Body of a small air-line oiler, 1 MPa, proof 1.5 MPa, 200,000 a year. Heights from the port axis.

- Pipes: 1/4-18 NPT, faces 20.5 mm either side of centre. Claws 14.2 mm tall with 35° wedge faces grip either end, front and back, reaching in to 9.9 mm from the port axis.
- Oil bowl below: M35 × 1.5, rim landing at −10.5. It needs inlet pressure on the oil.
- Flap: rubber disc, 9.3 mm across, clamped from the inlet side by a 9.54 mm ring. Its tongue swings downstream and needs a 7.8 mm passage.
- Sight dome above: M16 × 1, axis 5.5 mm downstream of centre, seated at +16 on an O-ring 16 × 1.5. A drip tube inside it, 14.6 mm over its lugs, seals on a floor at +8 and drips into the air behind the flap.
- Oil rises through a 5 mm check insert with a 3 mm ball and must reach the well round the drip tube.
- Filling: M6 plug, 10 mm head.

Pipe threads under pressure and many crossing passages suit an aluminium die casting, drilled and threaded afterwards. The upper part is cut away to lobes round the port block, which saves metal, and two cored pockets thin it further.

Along the port axis the inlet side is bored 9.5 mm to the centre and the outlet side 7.8 mm. The shoulder between them, 0.85 mm wide, is the flap's seat. A 2.5 mm hole under the dome lets oil drop into the fast air just behind it.

A 1.5 mm hole ahead of the flap puts inlet pressure on the bowl. Oil rises through the 5 mm insert bore and a 4 mm cage in which the ball can lift. A 1.5 mm drilling then leads it into the dome's 15 mm well, outside the drip tube.

The fill plug sits behind the dome in a 10.4 mm well, with its own O-ring gland, and opens straight into the bowl.

The part in build123d (millimetres):

```python
"""Lubricator body."""

import math
from build123d import *

PORT = (13.48, 1.411)  # 1/4-18 NPT to ASME B1.20.1, at the mouth, where its pitch diameter is 12.49
NPT_TAPER = 1 / 16
NPT_HEIGHT = 0.7
BOWL_THREAD = (35, 1.5)
DOME_THREAD = (16, 1)
M6 = (6, 1)
BODY_D = 39
HALF = 20.5
BLOCK_Y, BLOCK_Z, BLOCK_EDGE = 12, 10, 1  # half sizes of the port block, and its chamfer
DRAFT = 2
PORT_DEPTH, PORT_THREAD_L = 12.2, 10  # full thread over L1 + L3
RECESS_X, RECESS_Z, LIP = 15.2, 7.5, 1.5
RECESS_DEPTH, WEDGE = 2.5, 35
FACE_GROOVE = 1.2  # depth of a face seal's gland
BOWL_DRILL, BOWL_TAPPED, BOWL_BORE = 33.5, 8.75, 11
RUNOUT_D = 6.2  # clears the end of a rolled M6 thread
SMALL_HOLE = 1.5  # sensing, air and oil drillings
SENSE_X = 9.1
LUB_BOTTOM, SKIRT_TOP, BOSS_TOP, BOSS_D, DOME_X = -21.5, -8.5, 16, 23, 5.5
LUB_CEILING = LUB_BOTTOM + BOWL_BORE
LOBE_X, LOBE_R = -3.2, 4.7
BACK_LOBE_X = 1
DOME_DRILL, DOME_TAPPED, DOME_FLOOR, DRIP_HOLE = 15, 6.5, 8, 2.5
LUB_POCKETS = [(5, 6, (-6.6, -9.8)), (4.6, 5, (3, 8))]  # cored: diameter, top, place
FLAP_D = 9.5
MIST_D = 7.8
CHECK_AT, OIL_AT, PLUG_AT = (2.8, -7), (3.4, -6), (-6.9, 10.1)
CHECK_D = 5
CHECK_H = 4
CAGE_D = 4
CAGE_H = 15
PLUG_WELL, PLUG_SEAT, PLUG_GLAND, PLUG_GLAND_H, PLUG_RUNOUT, PLUG_TAPPED = 10.4, 7.2, 8.4, 0.8, 2.3, 11.5
DOME_GLAND = 19.5
CUT = Mode.SUBTRACT
OUTLET = Plane.YZ
INLET = Plane.YZ.rotated((0, 0, 180))


def tan(degrees):
    return math.tan(math.radians(degrees))


def spin(*corners, on=Plane.XY, mode=Mode.ADD):
    """Revolves an outline of (diameter, height) or (diameter, height, corner radius) about the plane's normal."""
    with BuildSketch(Plane(on.origin, x_dir=on.x_dir, z_dir=-on.y_dir)) as outline:
        Polygon(*[(c[0] / 2, c[1]) for c in corners], align=None)
        for d, z, radius in (c for c in corners if len(c) == 3):
            fillet(outline.vertices().sort_by_distance((d / 2, z, 0))[0], radius)
    revolve(outline.sketch, Axis(on.origin, on.z_dir), mode=mode)


def rod(d, z0, z1, at=(0, 0), on=Plane.XY, taper=0, mode=Mode.ADD):
    """A round of diameter d at height z0 that runs to z1, narrowing by the taper."""
    with BuildSketch(on.offset(z0)) as circle:
        with Locations(at):
            Circle(d / 2)
    extrude(circle.sketch, z1 - z0, taper=taper, mode=mode)


def bore(*sizes, **place):
    rod(*sizes, **place, mode=CUT)


def block_section(chamfer_size):
    """The port block seen along the ports, drafted from the parting plane."""
    edge = BLOCK_Z - BLOCK_Y * tan(DRAFT)
    quarter = [(BLOCK_Y, edge - chamfer_size), (BLOCK_Y - chamfer_size, edge + chamfer_size * tan(DRAFT))]
    half = [*quarter, (0, BLOCK_Z), *[(-y, z) for y, z in quarter[::-1]]]
    with BuildSketch(Plane.YZ) as section:
        Polygon(*half, *[(-y, -z) for y, z in half], align=None)
    return section.sketch


def wedge_recesses():
    """Four recesses, whose outer walls are the wedge faces of the joint."""
    lip, floor = HALF - LIP, BLOCK_Y - RECESS_DEPTH
    with BuildSketch(Plane.XY.offset(-RECESS_Z)) as plan:
        Polygon((RECESS_X + 0.2, floor), (lip - RECESS_DEPTH * tan(WEDGE), floor), (lip + tan(WEDGE), BLOCK_Y + 1), (RECESS_X - 0.1, BLOCK_Y + 1), align=None)
        mirror(about=Plane.YZ)
        mirror(about=Plane.XZ)
    extrude(plan.sketch, 2 * RECESS_Z, dir=(0, 0, 1), mode=CUT)


def npt_major(size, depth):
    return size[0] - depth * NPT_TAPER


def npt_minor(size, depth):
    return npt_major(size, depth) - 2 * NPT_HEIGHT * size[1]


def npt_port(size, face, length, depth, on):
    hole = npt_minor(size, length)
    spin((0, face), (size[0], face), (npt_major(size, length), face - length), (hole, face - length), (hole, face - depth), (0, face - depth), on=on, mode=CUT)


def ports_and_bowl_seat(bottom):
    for end in (INLET, OUTLET):
        npt_port(PORT, HALF, PORT_THREAD_L, PORT_DEPTH, end)
    bore(BOWL_THREAD[0], bottom, bottom + BOWL_TAPPED)
    bore(BOWL_DRILL, bottom, bottom + BOWL_BORE)


def lubricator_form(stock=0):
    """The casting before its bores; stock lies on the faces that are milled."""
    with BuildPart() as body:
        with BuildSketch(Plane.XY.offset(SKIRT_TOP - 2)) as lobes:
            Circle(BODY_D / 2)
            Polygon((-BODY_D, -BODY_D), (LOBE_X - 1, -BODY_D), (LOBE_X + 0.4, 0), (BACK_LOBE_X + 0.6, 0), (BACK_LOBE_X - 1.4, BODY_D), (-BODY_D, BODY_D), align=None, mode=Mode.INTERSECT)
            fillet([v for v in lobes.vertices() if abs(v.Y) > BLOCK_Y], LOBE_R)
        extrude(amount=2 * BLOCK_Z + 2)
        for side in (1, -1):  # its top is drafted like the block's
            split(bisect_by=Plane((0, 0, BLOCK_Z), z_dir=(0, side * tan(DRAFT), 1)), keep=Keep.BOTTOM)
        spin((0, LUB_BOTTOM - stock), (BODY_D, LUB_BOTTOM - stock), (BODY_D, SKIRT_TOP - 0.5), (2 * BLOCK_Y - 2, SKIRT_TOP + 0.5), (0, SKIRT_TOP + 0.5))
        extrude(block_section(BLOCK_EDGE), HALF + stock, both=True)
        rod(BOSS_D, 0, BOSS_TOP + stock, at=(DOME_X, 0))
        wedge_recesses()
        for d, top, at in LUB_POCKETS:
            bore(d, LUB_CEILING - 1, top, at=at, taper=1.5)
    return body.part


with BuildPart() as body:
    add(lubricator_form())
    ports_and_bowl_seat(LUB_BOTTOM)
    bore(FLAP_D, 0, HALF, on=INLET)
    bore(MIST_D, 0, HALF, on=OUTLET)
    dome = (DOME_X, 0)
    bore(DOME_GLAND, BOSS_TOP - FACE_GROOVE, BOSS_TOP, at=dome)
    bore(DOME_THREAD[0], BOSS_TOP - DOME_TAPPED, BOSS_TOP, at=dome)
    bore(DOME_DRILL, DOME_FLOOR, BOSS_TOP, at=dome)
    bore(DRIP_HOLE, 0, BOSS_TOP, at=dome)
    bore(CHECK_D, LUB_CEILING, LUB_CEILING + CHECK_H + 0.6, at=CHECK_AT)
    bore(CAGE_D, LUB_CEILING, LUB_CEILING + CAGE_H, at=CHECK_AT)
    bore(SMALL_HOLE, LUB_CEILING + CAGE_H, DOME_FLOOR, at=OIL_AT)
    bore(SMALL_HOLE, LUB_CEILING, 0, at=(-SENSE_X, 0))  # pressurises the bowl
    bore(PLUG_WELL, PLUG_SEAT, BOSS_TOP, at=PLUG_AT)
    bore(PLUG_GLAND, PLUG_SEAT - PLUG_GLAND_H, PLUG_SEAT, at=PLUG_AT)
    bore(RUNOUT_D, PLUG_SEAT - PLUG_RUNOUT, PLUG_SEAT, at=PLUG_AT)
    bore(M6[0], PLUG_SEAT - PLUG_TAPPED, PLUG_SEAT, at=PLUG_AT)
    bore(M6[0] - M6[1], LUB_CEILING, PLUG_SEAT, at=PLUG_AT)  # oil filler

result = body.part
```
